Students will change the tools on this robot again and again. The part in question is the plate they screw them to, at the end of the last axis.

Zero is the reducer's output face, z outward. The output is 24 mm across, with four M3 threads on a 13.5 mm circle at 45° and a 2 mm pin on the same circle, midway between two. The fixed housing around it, 42 mm across, ends at z = −1.5. It sits in the bore of the wrist's nose, which is fixed too, 48 mm outside and 42 mm inside, and ends at z = 0.

The tool face lies at z = 12 and follows ISO 9409-1-31.5-4-M5: 40 mm outside, 20 H7 recess, four M5 threads on a 31.5 mm circle, 5 mm pin hole on that circle. Tools have a centring spigot 3 mm long.

Peak torque is 8.3 N m. The tool, 3 kg at most, has its centre 100 mm from the face. One per robot, 60 robots a year.

Repeated tool changes wear the M5 threads first, so the flange is C45 steel. In aluminium it would be lighter, but it would need thread inserts. It is small and round, so it is turned in two chuckings, then drilled, tapped and reamed.

The recess is 8 mm deep and leaves a 4 mm floor. The reducer's M3 heads take 3 mm of that depth and a tool's spigot another 3, so 2 mm stays free between them. The heads reach 9.5 mm from the axis and fit within the recess's 10 mm radius.

Peak torque puts 8.3 / (4 × 0.00675) = 307 N on each M3 screw. A 2.1 mm hole takes the reducer's pin and clocks the flange.

At the back, a rim reaches 1.2 mm over the output and centres on its 24 mm diameter. It ends 0.3 mm short of the fixed housing, and at 40 mm across it turns inside the nose's bore with 1 mm free all round. The M5 threads are 8 mm deep and blind. A drilled spot on the edge marks zero.

The model, in CadQuery:

```python
"""Tool flange. Here z = 0 is the wrist's centre: the reducer's output face lies at z = 64, the tool face at z = 76."""

import math
import cadquery as cq

PITCH = {2.5: 0.45, 3: 0.5, 4: 0.7, 5: 0.8, 6: 1, 8: 1.25, 10: 1.5, 12: 1, 16: 2, 20: 1.5}  # M12 and M20 are fine threads
CORE = {2.5: 2.05, 3: 2.5, 4: 3.3, 5: 4.2, 6: 5, 8: 6.8, 10: 8.5, 12: 11, 16: 14, 20: 18.5}
CLEAR = {2.5: 2.9, 3: 3.4, 4: 4.5, 5: 5.5, 6: 6.6, 8: 9, 10: 11}
SLIP = 0.02
LEAD = 0.5  # lead-in chamfers
MARK = (3, 1.5)  # zero marks: diameter, depth


def ring(pcd, count, start=0):
    return [(pcd / 2 * math.cos(a), pcd / 2 * math.sin(a)) for a in (math.radians(start + 360 * k / count) for k in range(count))]


WRIST_LONG = 76
GEAR_6_OUT, GEAR_6_OUT_HOLES, GEAR_6_OUT_M, GEAR_6_PIN = 24, ring(13.5, 4, 45), 3, 2
OUT_PIN = [(0, 13.5 / 2)]  # Midway between two output screws
OUT_PIN_PLAY = 0.1
J6_OUT = 64
FLANGE_D, FLANGE_RECESS, FLANGE_HOLES, FLANGE_PIN = 40, (20, 8), ring(31.5, 4, 45), [(0, 15.75)]  # ISO 9409-1-31.5-4-M5

FLANGE_FLOOR, FLANGE_SKIRT = WRIST_LONG - FLANGE_RECESS[1], 1.2
SKIRT_Z, SKIRT_CHAMFER = J6_OUT - FLANGE_SKIRT, 0.3
RECESS_R = (FLANGE_RECESS[0] + SLIP) / 2
TOOL_FLANGE = [
    (0, J6_OUT),
    (GEAR_6_OUT / 2, J6_OUT),
    (GEAR_6_OUT / 2, SKIRT_Z + SKIRT_CHAMFER),
    (GEAR_6_OUT / 2 + SKIRT_CHAMFER, SKIRT_Z),
    (FLANGE_D / 2 - SKIRT_CHAMFER, SKIRT_Z),
    (FLANGE_D / 2, SKIRT_Z + SKIRT_CHAMFER),
    (FLANGE_D / 2, WRIST_LONG - LEAD),
    (FLANGE_D / 2 - LEAD, WRIST_LONG),
    (RECESS_R + LEAD, WRIST_LONG),
    (RECESS_R, WRIST_LONG - LEAD),
    (RECESS_R, FLANGE_FLOOR),
    (0, FLANGE_FLOOR),
]

flange = cq.Workplane("XZ").polyline(TOOL_FLANGE).close().revolve(360, (0, 0, 0), (0, 1, 0))

# Output screws and pin, through the recess floor
floor = cq.Workplane("XY", origin=(0, 0, FLANGE_FLOOR))
flange = flange.copyWorkplane(floor).pushPoints(GEAR_6_OUT_HOLES).hole(CLEAR[GEAR_6_OUT_M])
flange = flange.copyWorkplane(floor).pushPoints(OUT_PIN).hole(GEAR_6_PIN + OUT_PIN_PLAY)

# Blind M5 threads, with their tap holes three pitches deeper, and the reamed pin hole
face = cq.Workplane("XY", origin=(0, 0, WRIST_LONG))
flange = flange.copyWorkplane(face).pushPoints(FLANGE_HOLES).hole(CORE[5], 8 + 3 * PITCH[5])
flange = flange.copyWorkplane(face).pushPoints(FLANGE_HOLES).hole(5, 8)
flange = flange.copyWorkplane(face).pushPoints(FLANGE_PIN).hole(5 + SLIP, 7)

# Zero mark: a drilled spot, with the drill's point
d, depth = MARK
zero_mark = (
    cq.Workplane("XY", origin=(0, FLANGE_D / 2, J6_OUT + 1.5))
    .polyline([(0, 1), (d / 2, 1), (d / 2, -depth), (0.1 / 2, -depth - 0.29 * d), (0, -depth - 0.29 * d)])
    .close()
    .revolve(360, (0, 0, 0), (0, 1, 0))
)
flange = flange.cut(zero_mark)

result = flange
```
